The removable plastic nose of a robot needs one fixing point at its front, reached with a key through the air intake. Measured from the drive axle, the floor and the centre plane, an aluminium block presents a flat face 263 mm ahead, with M4 threads at x = ±14, 76.5 mm up; the block ends 84 mm up. The nose's inner skin lies about 291 mm ahead and is almost flat there. The intake slot is 14 mm high, centred 74 mm up, and foam 3 mm thick covers the skin behind it to 87 mm, with a 9 mm hole in front of each thread for screw and key. Above that, the space is free to 118 mm. The part stays with the nose and must stand a hand's pull of 100 N forward. We need 120 a year, for indoor use.

The pull enters at the nose's skin above the foam and must leave at screws lower down, so the part is an upside-down step: a block above, bonded to the skin, and a web hanging behind the intake. Printing in ABS fits its front face to the curved skin without a tool, and ABS bonds well to an ABS nose.

The block starts 89 mm up, clear of the foam, and ends at 114. Its 52 x 25 mm face loads the adhesive with only 100 / 1,300 = 0.08 MPa. The web is 6 mm thick. At its two screw holes, 25 mm below the middle of the glued face, it bends with 100 × 25 = 2,500 N mm, or 2,500 / 252 = 10 MPa. It is printed on its back, so that this stress runs along the layers, with 60% infill. The 5 mm holes give the M4 screws some play for lining up the nose.

The model, in FreeCAD:

```python
"""Nose lug. Bonded into the nose above the intake filter. Its web hangs down behind that, and is screwed to the nose block."""

import math
import FreeCAD as App
import Part
from FreeCAD import Vector

WALL = 3  # of the vacuum-formed shells
BOND = 0.1  # glue line; inserts are set flush with the outside in a jig, and the adhesive fills what forming has thinned
BASE_HALF, BASE_FOOT, BASE_DRAFT = 233, 30, 1.2
BASE_NOSE = (-130, 166, 2.3)  # where the flat side ends, depth of the curve, its fullness
BASE_CREASE = [(0, 166), (0.35, 169), (0.65, 186), (1, 214)]  # way round from the nose to the side, height
SLOT_H = 14
SLOT_Z = 74
NOSE_LUG = (52, 6, 44)
NOSE_LUG_Z = 70
NOSE_SCREW_X = 14


def tan(degrees):
    return math.tan(math.radians(degrees))


SHELL_HOLE = 5  # M4 in a formed shell
FLOOR_Z = 64
FLOOR_T = 5
FLOOR_TOP = FLOOR_Z + FLOOR_T
NOSE_BLOCK = (76, 15, 15)
NOSE_BLOCK_Y = -255.5
NOSE_SCREW_Z, NOSE_LUG_Y = FLOOR_TOP + NOSE_BLOCK[2] / 2, NOSE_BLOCK_Y - NOSE_BLOCK[1] / 2
STATIONS = 16
WAY_ROUND = [k / STATIONS for k in range(STATIONS + 1)]


def eased(rows, at):
    """The values of a table between its rows, on curves that never overshoot."""
    rates = [[(v - u) / (b[0] - a[0]) for u, v in zip(a[1:], b[1:])] for a, b in zip(rows, rows[1:])]
    first = rates[0] if rows[0][0] else [0] * len(rates[0])  # what starts at the nose is level there
    slopes = [first, *([2 * p * q / (p + q) if p * q > 0 else 0 for p, q in zip(a, b)] for a, b in zip(rates, rates[1:])), rates[-1]]
    k = min(max(sum(r[0] <= at for r in rows) - 1, 0), len(rows) - 2)
    h = rows[k + 1][0] - rows[k][0]
    t = (at - rows[k][0]) / h
    return [(1 + 2 * t) * (1 - t) ** 2 * a + t * (1 - t) ** 2 * h * p + t * t * (3 - 2 * t) * b + t * t * (t - 1) * h * q
            for a, b, p, q in zip(rows[k][1:], rows[k + 1][1:], slopes[k], slopes[k + 1])]


def quarter(half, depth, fullness):
    """A quarter of a full oval from its nose to its side, and the length run at each point."""
    turns = [k * math.pi / 400 for k in range(201)]
    points = [(half * math.sin(t) ** (2 / fullness), depth * max(math.cos(t), 0) ** (2 / fullness)) for t in turns]
    run = [0]
    for a, b in zip(points, points[1:]):
        run.append(run[-1] + math.dist(a, b))
    return points, run


def station(oval, way, inset=0):
    """(across, along) at that share of the way from an oval's nose to its side, moved inward by inset."""
    points, run = quarter(*oval)
    k = min(sum(r <= way * run[-1] for r in run) - 1, len(points) - 2)
    (x0, y0), (x1, y1), step = points[k], points[k + 1], run[k + 1] - run[k]
    t = (way * run[-1] - run[k]) / step
    x, y = x0 + (x1 - x0) * t + inset * (y1 - y0) / step, y0 + (y1 - y0) * t - inset * (x1 - x0) / step
    return (oval[0] - inset, 0) if way == 1 else (x if way else 0, y)


def bow(points):
    """The middle of the curve from the left side round the nose to the right, from the points of its right half."""
    both = [(-x, y, z) for x, y, z in points[:0:-1]] + points
    curve = Part.BSplineCurve()
    curve.interpolate(Points=[Vector(*p) for p in both], Parameters=[float(k) for k in range(len(both))])
    return curve.toShape(STATIONS - 4, STATIONS + 4)


def base_outline(height, inset):
    """The outline round the nose. height and inset: functions of the way round it."""
    nose = (BASE_HALF, *BASE_NOSE[1:])
    front = [(x, BASE_NOSE[0] - y, height(s)) for s in WAY_ROUND for x, y in [station(nose, s, inset(s))]]
    return bow(front)


def base_lean(z):
    return (z - BASE_FOOT) * tan(BASE_DRAFT)


def base_nose(inset=0):
    """The base's outer face at the nose, below the crease, or what lies so far inside it. It runs on below the shell's foot."""
    foot = BASE_FOOT - 20 - inset

    def crease(s):
        return eased(BASE_CREASE, s)[0] - 0.27 * inset

    return Part.makeRuledSurface(base_outline(lambda s: foot, lambda s: base_lean(foot) + inset),
                                 base_outline(crease, lambda s: base_lean(crease(s)) + inset))


width, web, height = NOSE_LUG
lug = Part.makeBox(width, 40, height, Vector(-width / 2, NOSE_LUG_Y - 40, NOSE_LUG_Z))
lug = lug.cut(Part.makeBox(width, 40, SLOT_H + 16, Vector(-width / 2, NOSE_LUG_Y - web - 40, SLOT_Z - (SLOT_H + 16) / 2)))
lug = lug.common(base_nose(WALL + BOND).extrude(Vector(0, 60, 0)))
for x in (-NOSE_SCREW_X, NOSE_SCREW_X):
    lug = lug.cut(Part.makeCylinder(SHELL_HOLE / 2, web, Vector(x, NOSE_LUG_Y, NOSE_SCREW_Z), Vector(0, -1, 0)))

result = lug
Part.show(result)
```
